This part carries a servo motor's encoder on the rear bracket, at up to 100 °C, in coolant spray; 10,000 a year. Heights run back from the bracket's face, distances from the axis.

The bracket offers a 51 mm pilot bore, an O-ring on a 94 mm circle, M4 threads 41 mm left and right, and a 4 mm pin 41 mm below, 3.5 mm proud. A cover with a 105.7 mm bore lands at 7 mm, held by four M5 screws on a 121 mm circle, the first at 39°.

Two spindle bearings, 19 mm outside and 5 mm wide, start at 13.5 and 24.5 mm. A coupling 34 mm across turns below them, up to 11 mm. A 60 mm disc spins at 34 mm. Boards on M3 screws sit at 37.4 mm (four, 78 mm circle, at 45°) and 20 mm (two, 12 mm either side, 24 mm below).

Posts, tower, dome and sealing rim in one piece suit an A380 die casting. Pilot and bearing bore are then turned in one holding, because they set the spindle on the motor's axis.

The pilot is 50.92 mm, 0.08 mm under its bore. Above it a dome about 42 mm across inside clears the coupling by 4 mm all round. On the dome stands a 26 mm tower, bored to 19.02 mm for both bearings. Hot aluminium would loosen a push fit, so the outer rings are bonded in. A lip with a 17 mm hole stops the rear one.

The plate is a 112 mm octagon, 7 mm thick and 3.5 mm inside the rim. The rim is 105.3 mm across, with a groove 102.6 mm at its bottom that squeezes a 2 mm O-ring to 1.55 mm against the cover.

The four tall posts are 7 mm thick at the top and pass the disc by over 5 mm. The M4 holes lie inside the rim, so the cover comes off without freeing the base.

The model, in CadQuery:

```python
"""Encoder base, drawn from its face on the bracket.

FRAME_REAR, BASE_AT and the places of the bearings, disc and boards count from the motor's flange face, 145 mm further forward.
"""

import math
import cadquery as cq

SIDE = 176
STOCK = 0.5  # on cast faces that are machined
CAST_R = 0.8  # at the roots of cast ribs and bosses
FRAME_REAR = 137
CORD_WIDTH = 2.7
SEAT_H = 8
OCTAGON, OCTAGON_FLAT, OCTAGON_R = 112, 72, 4  # encoder seat, encoder base and cover
PILOT_D, PILOT_H, PILOT_PLAY = 51, 2, 0.08  # centres the encoder
PIN_AT = (0, -41)
PIN_D = 4
BASE_HOLES = ((41, 0), (-41, 0))
COVER_PCD, COVER_START = 121, 39
BASE_AT, BASE_T = FRAME_REAR + SEAT_H, 7
BASE_FLOOR, DOME_D, DOME_H, TOWER_D = 3.5, 42, 13, 26
RIM_D, RIM_H, RIM_GROOVE_D, RIM_GROOVE_AT = 105.3, 5.5, 102.6, 1.3
SPINDLE_BEARING = (10, 19, 5)
SPACER_L = 6
TOWER_BORE = 19.02
TOWER_LIP_D = 17
SPINDLE_BEARINGS_AT = (158.5, 158.5 + SPINDLE_BEARING[2] + SPACER_L)
TOWER_SEAT = SPINDLE_BEARINGS_AT[1] + SPINDLE_BEARING[2] - BASE_AT
TOWER_H = TOWER_SEAT + 1.5
DISC_AT = 179
DISC_T = 1
MASK_GAP = 0.3
MASK_T = 0.5
SENSOR = (7, 7, 1.6)
BOARD_AT = DISC_AT + DISC_T + MASK_GAP + MASK_T + SENSOR[2]
POST_PCD = 78
POST_D = 7
POST_THREAD = 6.5
POST_DRILL = 8.5
LAMP_BOARD_AT = 165
LAMP_POSTS = ((-12, -24), (12, -24))
M5_HOLE = 5.5
M4_HOLE = 4.5


def slope(degrees):
    return math.tan(math.radians(degrees))


def polar(radius, degrees):
    return radius * math.cos(math.radians(degrees)), radius * math.sin(math.radians(degrees))


def turned_by(point, degrees):
    return polar(math.hypot(*point), math.degrees(math.atan2(point[1], point[0])) + degrees)


def circle_of(diameter, count, start):
    return [polar(diameter / 2, start + 360 * k / count) for k in range(count)]


COVER_HOLES = circle_of(COVER_PCD, 4, COVER_START)
POSTS = circle_of(POST_PCD, 4, 45)


def outline(points):
    """A closed sketch through (x, y) points; a third number rounds that corner."""
    sketch = cq.Sketch().polygon([p[:2] for p in [*points, points[0]]])
    for x, y, radius in (p for p in points if len(p) == 3):
        corner = cq.selectors.NearestToPointSelector((x, y, 0))
        sketch = sketch.reset().vertices(corner).fillet(radius)
    return sketch.reset()


def revolved(*points):
    """A round piece, from half its section as (radius, z) points."""
    return cq.Workplane("XZ").placeSketch(outline(points)).revolve(360, (0, 0, 0), (0, 1, 0))


def octagon():
    far, near = OCTAGON / 2, OCTAGON_FLAT / 2
    return outline([(*turned_by(p, 90 * k), OCTAGON_R) for k in range(4) for p in ((far, near), (near, far))])


def drilled(places, diameter, z0, z1):
    """Plain round holes along z."""
    return cq.Workplane("XY", origin=(0, 0, z0)).pushPoints(places).circle(diameter / 2).extrude(z1 - z0)


def tapered(places, diameter, z0, z1, lean):
    """Round bosses, of that diameter at their free end z1 and wider toward z0."""
    root = diameter / 2 + (z1 - z0) * slope(lean)
    boss = cq.Solid.makeCone(root, diameter / 2, z1 - z0)
    return cq.Workplane("XY", origin=(0, 0, z0)).pushPoints(places).eachpoint(lambda loc: boss.moved(loc), True)


def add_posts(body, places, top, lean):
    """Cast posts up to z = top, rounded where they meet the body."""

    def at_root(edge):
        c = edge.Center()
        beside = any(math.hypot(c.x - x, c.y - y) < POST_D for x, y in places)
        return beside and edge.geomType() != "LINE" and c.z < top - 0.1

    body = body.union(tapered(places, POST_D, 1, top, lean))
    return body.edges().filter(at_root).fillet(CAST_R)


BASE_PILOT_R = (PILOT_D - PILOT_PLAY) / 2
BASE_PILOT_CUT = [(BASE_PILOT_R - 0.3, -PILOT_H), (BASE_PILOT_R, 0.3 - PILOT_H), (BASE_PILOT_R, 0)]
BASE_BORE = [(TOWER_LIP_D / 2, TOWER_H + 1), (TOWER_LIP_D / 2, TOWER_SEAT), (TOWER_BORE / 2, TOWER_SEAT), (TOWER_BORE / 2, DOME_H + 0.3), (TOWER_BORE / 2 + 0.3, DOME_H)]
BASE_RIM_CUT = [(RIM_D / 2 - 0.4, BASE_T + RIM_H), (RIM_D / 2, BASE_T + RIM_H - 0.8), (RIM_D / 2, BASE_T)]
POST_TOP, LAMP_POST_TOP = BOARD_AT - BASE_AT, LAMP_BOARD_AT - BASE_AT


def encoder_base_casting():
    rim, dome, tower, top = RIM_D / 2, DOME_D / 2, TOWER_D / 2, BASE_T + RIM_H
    casting = cq.Workplane("XY", origin=(0, 0, -STOCK)).placeSketch(octagon()).extrude(BASE_T + 2 * STOCK, taper=2)
    # all the rest but the pilot lies under the cover
    casting = casting.union(revolved((0, -PILOT_H), (BASE_PILOT_R + STOCK, -PILOT_H), (BASE_PILOT_R + 0.7, -STOCK), (BASE_PILOT_R + 0.7, BASE_T + STOCK), (rim + 0.7, BASE_T + STOCK), (rim + 0.4, top), (0, top)))
    casting = casting.cut(revolved((0, top), (0, BASE_FLOOR), (rim - 4.6, BASE_FLOOR, 1.5), (rim - 4, top)))
    casting = casting.union(revolved((0, 1), (dome + 7, 1), (dome + 7, BASE_FLOOR), (dome + 3.5, BASE_FLOOR, 1.5), (dome + 2.8, DOME_H + 3.5, 3), (tower + 0.6, DOME_H + 3.5, 1.5), (tower, TOWER_H), (0, TOWER_H)))
    casting = add_posts(casting, POSTS, POST_TOP + STOCK, 1.7)
    casting = add_posts(casting, LAMP_POSTS, LAMP_POST_TOP + STOCK, 2.4)
    bore = TOWER_BORE / 2 - 0.3
    return casting.cut(revolved((0, -PILOT_H), (dome + 0.6, -PILOT_H), (dome - 0.1, DOME_H, 1.5), (bore, DOME_H), (bore - 0.7, TOWER_SEAT - STOCK), (TOWER_LIP_D / 2 - 0.3, TOWER_SEAT - STOCK),
                                (TOWER_LIP_D / 2 - 0.6, TOWER_H), (0, TOWER_H)))


groove = BASE_T + RIM_GROOVE_AT
base = (
    encoder_base_casting()
    .cut(revolved((BASE_PILOT_R - 0.3, -3), (SIDE, -3), (SIDE, 0), *BASE_PILOT_CUT[::-1]))
    .cut(revolved((0, DOME_H), *BASE_BORE[::-1], (0, TOWER_H + 1)))
    .cut(revolved(*BASE_RIM_CUT, (SIDE, BASE_T), (SIDE, BASE_T + RIM_H)))
    .cut(revolved((RIM_GROOVE_D / 2, groove), (SIDE, groove), (SIDE, groove + CORD_WIDTH), (RIM_GROOVE_D / 2, groove + CORD_WIDTH)))
)
for posts, top in ((POSTS, POST_TOP), (LAMP_POSTS, LAMP_POST_TOP)):
    base = (
        base.cut(drilled(posts, POST_D + 1, top, top + 1))
        .cut(drilled(posts, 3, top - POST_THREAD, top))  # M3
        .cut(drilled(posts, 2.5, top - POST_DRILL, top))
    )
base = (
    base.cut(drilled(COVER_HOLES, M5_HOLE, 0, BASE_T))
    .cut(drilled(BASE_HOLES, M4_HOLE, 0, BASE_T))
    .cut(drilled([PIN_AT], PIN_D + 0.2, 0, BASE_T))
)

result = base
```
